This pointed panel is half of a toy tank's side skirt and fills the space beside a wheel.

Datum: its top inner corner, at the panel's mid-thickness. x runs toward the wheel, y up, z outward.
- A cross axle comes down from above at x = 4, z = 0, with its tip at y = −7.9 mm.
- A second comes from the chassis along z at (4, −6), with its tip at z = −6.1 mm. A 7.4 mm sleeve on it ends at z = −12.1 mm.
- Both axles are 4.75 mm over the tips with 1.84 mm arms, and must be gripped.
- The wheel is 62 mm across, centred at (42, −30), and overlaps the panel in z.
- A column of 7.4 mm sleeves stands at x = −4.
- A beam lies across the top, with its underside at y = 0.1; the upper axle comes through it.
- The inner edge has two round 4.8 mm holes, at y = −20 and −28. No part plugs into them.
- The floor is at y = −61; keep 15 mm clear of it.
- The tank may be lifted by its skirts: 2 N here.
- 100,000 a year.

The wheel draws the outline. From 15.2 mm wide at the top, the outer edge slants in to 8 mm and passes the wheel with 1.4 mm to spare. The point ends at y = −39, 22 mm above the floor.

The two axles want the same corner: the upper one fills the panel's middle down to −7.9 mm, right where the brace arrives at −6. So the brace gets its own socket in a round boss behind the panel, 8.2 mm long, which ends 0.2 mm from the sleeve. The upper socket lies inside the panel, 7.9 mm deep.

The panel is 7.4 mm thick. Solid ABS of that depth would sink on the show face, so pockets from the back leave a 2 mm skin. If the long one stopped square at y = −33, the point below would stay solid, about 4.6 mm across, and could sink, so it runs on to a tip at (3.6, −36). That leaves walls of 1.8 mm at the tip and about 3.4 mm at the point's outer corner, as thick as the outer wall is all along. The front is bevelled, with the long outer edge rounded to 3 mm.

Injection moulding parts it at the back. One slide forms the top face and its socket, another the two round holes in the inner edge, which break through into the long pocket, so the slide's pins shut off against that pocket's core.

The part in CadQuery (millimetres):

```python
"""Fang A."""

import math
import cadquery as cq

PITCH = 8
HALF = PITCH / 2
SEAM = 0.1  # each element stays this far inside its grid cell
WIDE = 7.4  # the panel's thickness, and the boss's diameter at its root
HOLE = 4.8
AXLE = 4.75
ARM, CROSS, CROSS_RIB = 1.88, HOLE, 0.4  # a cross hole's arms and tips run clear; a rib in each tip grips the axle
SOCKET_GRIP = 0.03  # the interference of those ribs where the seat is short or slit
STRAIGHT = 2.9  # length of a seat that grips without draft
DRAFT = 1
DECK_Z = 81
BRACE_Z = 55
BRACE_DEEP = 6
SKIRT_Z = DECK_Z - 2 * PITCH
FANG_LONG, FANG_BLEND = 39, 3
FANG_HOLES, FANG_HOLE_DEEP = (20, 28), 2.2


def lean(depth, degrees=DRAFT):
    """How far a drafted wall of that depth leans."""
    return depth * math.tan(math.radians(degrees))


def cross(arm, tips):
    return (
        cq.Sketch()
        .rect(tips + 1, arm)
        .rect(arm, tips + 1)
        .clean()
        .circle(tips / 2, mode="i")
        .clean()
    )


def cross_seat(place, depth, tight):
    """It touches an axle only along the middle of each tip, so that a child can push it on and pull it off."""
    return (
        place.placeSketch(cross(ARM, CROSS)).extrude(depth)
        .cut(place.placeSketch(cross(CROSS_RIB, PITCH)).extrude(depth))
        .union(place.placeSketch(cross(ARM, AXLE - tight)).extrude(depth))
    )


def cross_socket(place, depth, tight=SOCKET_GRIP):
    """A blind cross hole along the workplane's normal: a drafted lead-in, then the seat."""
    play = 0.06
    ease = 2 * lean(depth - STRAIGHT) + play
    mouth = cross(ARM + ease, CROSS + ease)
    throat = cross(ARM + play, CROSS + play).moved(cq.Location(cq.Vector(0, 0, depth - STRAIGHT)))
    lead_in = place.placeSketch(mouth, throat).loft(ruled=True)
    return cross_seat(place, depth, tight).union(lead_in)


FANG_BRACE = (HALF, BRACE_Z - (SKIRT_Z - HALF))  # the brace's socket, from the top inner corner

sections = [
    cq.Wire.makePolygon(
        [
            cq.Vector(SEAM + inset, -SEAM, z),
            cq.Vector(15.2 - edge, -SEAM, z),
            cq.Vector(8 - edge * 0.6, 5 - FANG_LONG, z),
            cq.Vector(3.6, inset * 3 - FANG_LONG, z),
            cq.Vector(SEAM + inset, 4.5 - FANG_LONG, z),
        ],
        close=True,
    )
    for z, inset, edge in ((-WIDE / 2, 0, 0), (0.7, 0.1, 0.1), (WIDE / 2, 0.5, 3.2))
]
body = cq.Workplane(obj=cq.Solid.makeLoft(sections, True))
body = (
    body.edges()
    .filter(lambda e: e.Length() > FANG_LONG / 2 and e.Center().x > HALF and e.Center().z > 0)
    .fillet(FANG_BLEND)
)

pockets = (
    cq.Workplane("XY", origin=(0, 0, -WIDE / 2))
    .polyline([(1.8, -11), (1.8, 6 - FANG_LONG), (3.6, 3 - FANG_LONG), (4.8, 6 - FANG_LONG), (9.4, -11)])  # runs on into the point
    .close()
    .polyline([(8.2, -1.6), (8.2, -9.5), (9.8, -9.5), (11.4, -1.6)])
    .close()
    .extrude(WIDE - 2, taper=2)
)
boss = (
    cq.Workplane("XZ", origin=(*FANG_BRACE, -WIDE / 2))
    .polyline([(0, 0), (WIDE / 2, 0), (WIDE / 2 - lean(PITCH), -PITCH - 0.2), (0, -PITCH - 0.2)])
    .close()
    .revolve(360, (0, 0, 0), (0, 1, 0))
)
holes = (
    cq.Workplane("YZ")
    .pushPoints([(-y, 0) for y in FANG_HOLES])
    .circle(HOLE / 2)
    .extrude(FANG_HOLE_DEEP)
)

result = (
    body.cut(pockets)
    .union(boss)
    .cut(cross_socket(cq.Workplane("XY", origin=(*FANG_BRACE, SEAM - 1.5 * PITCH)), BRACE_DEEP))
    .cut(cross_socket(cq.Workplane("XZ", origin=(HALF, -SEAM, 0)), PITCH - SEAM))
    .cut(holes)
)
```
